- Purpose: carry five motor leads from a stator, through a metal wall, to pins that plug into a circuit board.
- Datum: the stator's coated rear end; angles from the power socket.
- Stator: 35 mm across; slot mouths 1.4 mm wide between their coats, among them at 30°, 150° and 270°. Coils reach 1.4 mm high inside a 32.4 mm circle.
- Rotor: spins outside a 35.6 mm circle, up to 0.1 mm high.
- Wall: from 1.8 to 3.1 mm, with 5.6 mm wide windows on a 17.5 mm radius: round at 90° and 270°, long from 170° to 190°.
- Pins: 1 mm, 8 mm long, barbed, ending at 9.8 mm, on a 17.7 mm radius at 90°, 170°, 180°, 190° and 270°.
- Leads: up to 0.6 mm, sleeved, soldered to the pins above the wall.
- 60 V supply; winding near 110 °C.
- Quantity: 20,000 a year.

Five pins must be insulated, held in place and kept stiff beside a hot winding. Moulded PBT-GF30 does all of it in one piece.

- A band 32.5 to 34.9 mm across and 1.5 mm high sits on the stator's rim, between coils and rotor. It is glued down.
- Three pegs, 1.3 mm wide, drop into slot mouths and set the angle.
- Two round towers and one long one, 4.6 mm wide, pass the wall's windows with 0.5 mm a side. They overhang the rotor's end, so they start 0.7 mm up and clear it by 0.6 mm. Underneath they are cut back over the coils.
- Pin holes are 0.94 mm and 2.4 mm deep, to grip the barbs. About 1.5 mm of plastic surrounds each pin.
- A 0.8 mm groove up the tower's inner side guides each lead to its pin. The tower tops stand 1.1 mm above the wall, so the joints are clear of the metal.

The mould parts at the foot of the towers, which taper by 1°.

The part in CadQuery (millimetres):

```python
"""Terminal ring."""

from math import cos, radians, sin
import cadquery as cq

STATOR_D = 35
STACK_Z, LAMINATIONS, LAMINATION_T = 20.3, 28, 0.35
STACK_L = LAMINATIONS * LAMINATION_T
INSULATION_T = 0.1
TERMINAL_R, PHASE_ANGLES, THERMISTOR_ANGLES = 17.7, (90, 180, 270), (170, 190)
TERMINAL_RING_Z = STACK_Z + STACK_L + INSULATION_T
TERMINAL_RING_BORE, TERMINAL_RING_D, TERMINAL_RING_T = 32.5, 34.9, 1.5
TOWER_R, TOWER_D, LEAD_GROOVE_D = 17.5, 4.6, 0.8  # each pin stands two diameters from the tower's face and from its lead's groove
TOWER_Z, TOWER_END_Z, COIL_REBATE = 30.9, 34.4, 0.2  # inside the ring the towers start higher, clear of the coils
PEGS, PEG_ANGLE, PEG_W, PEG_L = 3, 30, 1.3, 1.5  # they stand in slot mouths
TERMINAL_PIN_D = 1
TERMINAL_Z = 32
TERMINAL_PRESS = 0.06


def polar(radius, angle):
    return radius * cos(radians(angle)), radius * sin(radians(angle))


TERMINAL_POINTS = [polar(TERMINAL_R, a) for a in PHASE_ANGLES + THERMISTOR_ANGLES]


def half_section(*corners):
    """A sketch to revolve about Z, from corners given as (diameter, z)."""
    return cq.Workplane("XZ").polyline([(d / 2, z) for d, z in corners]).close()


def tower_outline(width, z):
    """Two round towers, and a long one for the middle phase and the thermistor."""
    first, last = THERMISTOR_ANGLES
    middle = (first + last) / 2
    inner, outer = TOWER_R - width / 2, TOWER_R + width / 2
    return (
        cq.Workplane("XY", origin=(0, 0, z))
        .pushPoints([polar(TOWER_R, a) for a in PHASE_ANGLES if not first < a < last])
        .circle(width / 2)
        .moveTo(*polar(outer, first))
        .threePointArc(polar(outer, middle), polar(outer, last))
        .tangentArcPoint(polar(inner, last), relative=False)
        .threePointArc(polar(inner, middle), polar(inner, first))
        .tangentArcPoint(polar(outer, first), relative=False)
        .close()
    )


def coil_room():
    """The room inside the terminal ring and under its towers, where the coils end."""
    top = TERMINAL_RING_T + COIL_REBATE
    return half_section(
        (0, 0),
        (TERMINAL_RING_BORE, 0),
        (TERMINAL_RING_BORE, TERMINAL_RING_T),
        (TERMINAL_RING_BORE - 2 * COIL_REBATE, top),
        (0, top),
    ).revolve(360, (0, 0, 0), (0, 1, 0))


def band(height):
    return cq.Workplane("XY").circle(TERMINAL_RING_D / 2).circle(TERMINAL_RING_BORE / 2).extrude(height)


foot, top, floor = (z - TERMINAL_RING_Z for z in (TOWER_Z, TOWER_END_Z, TERMINAL_Z))

pegs = (
    cq.Workplane("XY")
    .polarArray(STATOR_D / 2, PEG_ANGLE, 360, PEGS)
    .rect(TOWER_D, PEG_W)
    .extrude(-PEG_L)
    .intersect(band(-PEG_L))
)
towers = tower_outline(TOWER_D, foot).extrude(top - foot, taper=1)

ring = band(TERMINAL_RING_T).union(pegs).union(towers).cut(coil_room())
ring = (
    ring.copyWorkplane(cq.Workplane("XY", origin=(0, 0, top)))
    .pushPoints(TERMINAL_POINTS)
    .hole(TERMINAL_PIN_D - TERMINAL_PRESS, top - floor)
)
ring = (
    ring.copyWorkplane(cq.Workplane("XY", origin=(0, 0, top)))
    .pushPoints([polar(TOWER_R - TOWER_D / 2, a) for a in PHASE_ANGLES + THERMISTOR_ANGLES])
    .hole(LEAD_GROOVE_D, top)
)

result = ring
```
